Pilots clamp a 150 g action camera on the front of the craft's top plate and tilt it by hand through about 90°. Design its mount; 2,000 a year.

Origin: the plate's top, at the centre of four M3 screws 26 mm apart across and 35 mm along. Each screw has a washer with a collar 4.8 mm across and 1.8 mm long against the plate, and a 7 mm flange above.

The camera has two fingers about 3 mm thick, 6.2 mm apart between centres, on an M5 bolt across the craft. Their round ends reach about 7.5 mm from the bolt's axis. The nut is 8 mm across flats; the bolt's head or thumb screw needs 11 mm. Under the fingers the plate has openings from x = 1.5 to 5.5 each side.

Manoeuvres load the camera with 12 N, some 35 mm above the bolt. Keep the camera low, damp the motor vibration, and expect crashes.

A rigid mount would pass on the vibration and snap in a crash. I mould it in TPU.

Three prongs make the joint: at the plate 3 mm in the middle and 4.7 mm outside, with 3.2 mm gaps for the fingers. To keep the camera low, the bolt is only 7.8 mm above the plate. The gaps therefore run right through the base, over the plate's openings, so the finger tips have room to turn.

One outer prong has a hexagon pocket 2.5 mm deep that keeps the nut from turning. On the other side an 11 mm flat is cleared for the bolt's head. A sloping plinth, 4.3 mm high, stiffens the prongs' feet.

The gaps' walls are up to 14.5 mm high, and if they stood straight, the TPU would cling to the blades that mould them. So they have 1° of draft a side, which widens each gap from 3.2 mm at the plate to 3.7 mm at the prongs' tips and thins the middle prong to 2.5 mm there; the bolt draws the outer prongs up to the fingers.

The base is 2 mm thick. With collars of 1.8 mm, the flanges squeeze it by 0.2 mm. The camera's 12 N acts 43 mm up. Sideways is worst, with the screw pairs 26 mm apart, so a pair holds about 20 N. How far the prongs sway has to be tested.

The model, in build123d:

```python
"""Action camera mount. The nose is toward -y and z = 0 is the plate's top; the centre of the four screws is at y = -52.5."""

import math
from build123d import *

GRIP = 0.1
POST_X = 13
NOSE_Y, BROW_Y = -70, -35


def flip_x(corners):
    return [(-x, y, *rest) for x, y, *rest in reversed(corners)]


def whole(half):
    return half + flip_x([c for c in half if c[0]])


def moved(corners, dx, dy):
    return [(x + dx, y + dy, *rest) for x, y, *rest in corners]


def pair(x, y):
    return [(x, y), (-x, y)]


def rounded(corners):
    """The closed wire through the corners, each rounded to its radius."""
    points, edges, spans = [Vector(*c[:2]) for c in corners], [], []
    for k, corner in enumerate(corners):
        point, radius = points[k], corner[2] if len(corner) > 2 else 0
        back, ahead = (points[k - 1] - point).normalized(), (points[(k + 1) % len(points)] - point).normalized()
        half = math.radians(back.get_angle(ahead)) / 2
        spans.append((point + back * (radius / math.tan(half)), point + ahead * (radius / math.tan(half))))
        if radius:
            edges.append(Edge.make_three_point_arc(spans[k][0], point + (back + ahead).normalized() * (radius / math.sin(half) - radius), spans[k][1]))
    return Wire(edges + [Edge.make_line(spans[k - 1][1], spans[k][0]) for k in range(len(spans))])


def profiles(outlines, plane=Plane.XY):
    with BuildSketch(plane) as sketch:
        add([Face(rounded(corners)) for corners in outlines])
    return sketch.sketch


def profile(corners, plane=Plane.XY):
    return profiles([corners], plane)


NOSE_SCREWS = pair(POST_X, NOSE_Y)
MOUNT_SCREWS = NOSE_SCREWS + pair(POST_X, BROW_Y)
TOP_EAR = 16.8
BROW = [(4.5, -66.5, 2), (11, -73.6, 2), (14.8, -73.6, 2), (TOP_EAR, -71.3, 2), (TOP_EAR, -67.5, 2)]
COLLAR_D = 4.8  # the collar of each screw's washer: it reaches through the TPU, so that the screw clamps metal on the plate
MOUNT_T, PLINTH_H = 2, 4.3
MOUNT_OUTLINE = whole(BROW + [(14, -62, 2), (14, -44, 2), (TOP_EAR, -38, 2), (TOP_EAR, -33.5, 2), (14.6, -31.2, 2), (11.2, -31.2, 2), (5, -39, 2)])
PLINTH_FOOT = whole([(4.5, -65.5), (13.6, -61.5), (13.6, -44.5), (5, -40)])
PLINTH_TOP = whole([(4.5, -61.5), (11, -60.5), (11, -45.5), (5, -44)])
HINGE_Y, HINGE_Z, HINGE_D = -52.5, 7.8, 5.4
PRONG_T, PRONG_GAP, PRONGS_HALF = 3, 3.2, 9.4  # the middle prong and the gaps are measured at the plate
PRONG = whole([(7.8, MOUNT_T), (7.8, PLINTH_H), (6.6, 11, 5), (2.9, 14.5, 5)])
PRONG_SLOT = whole([(3.7, -1), (3.7, 0.6), (8, 4.6), (8, 16)])
DRAFT = 1  # on the gaps' walls, so that the TPU lets go of the blades that mould them
GAP_H = 16
GAP_LEAN = GAP_H * math.tan(math.radians(DRAFT))
GAP_SECTION = [(PRONG_T / 2, 0), (PRONG_T / 2 + PRONG_GAP, 0), (PRONG_T / 2 + PRONG_GAP + GAP_LEAN, GAP_H), (PRONG_T / 2 - GAP_LEAN, GAP_H)]  # x and height
NUT_AF, NUT_DEPTH = 8, 2.5  # holds an M5 nut
SPOT_FACE_D = 11  # the bolt's head or a thumb screw's shoulder seats flat on the prong


def holes(*patterns):
    """A sketch of round holes; each pattern is a diameter and its places."""
    with BuildSketch() as sketch:
        for d, places in patterns:
            with Locations(*places):
                Circle(d / 2)
    return sketch.sketch


with BuildPart() as gaps:
    extrude(profile(moved(PRONG_SLOT, HINGE_Y, 0), Plane.YZ), amount=PRONGS_HALF)
    extrude(profile(GAP_SECTION, Plane.XZ), amount=100, mode=Mode.INTERSECT)
    mirror(about=Plane.YZ)

with BuildPart() as mount:
    extrude(profile(MOUNT_OUTLINE), amount=MOUNT_T)
    loft([profile(PLINTH_FOOT, Plane.XY.offset(MOUNT_T)), profile(PLINTH_TOP, Plane.XY.offset(PLINTH_H))], ruled=True)
    extrude(profile(moved(PRONG, HINGE_Y, 0), Plane.YZ), amount=PRONGS_HALF, both=True)
    add(gaps.part, mode=Mode.SUBTRACT)
    with BuildSketch(Plane.YZ):
        with Locations((HINGE_Y, HINGE_Z)):
            Circle(HINGE_D / 2)
    extrude(amount=TOP_EAR, both=True, mode=Mode.SUBTRACT)
    with BuildSketch(Plane.YZ.offset(PRONGS_HALF - NUT_DEPTH)):
        with Locations((HINGE_Y, HINGE_Z)):
            RegularPolygon(NUT_AF / 2, 6, major_radius=False)
    extrude(amount=TOP_EAR, mode=Mode.SUBTRACT)
    with BuildSketch(Plane.YZ.offset(-PRONGS_HALF)):
        with Locations((HINGE_Y, HINGE_Z)):
            Circle(SPOT_FACE_D / 2)
    extrude(amount=-TOP_EAR, mode=Mode.SUBTRACT)
    extrude(holes((COLLAR_D - GRIP, MOUNT_SCREWS)), amount=MOUNT_T, mode=Mode.SUBTRACT)

result = mount.part
```
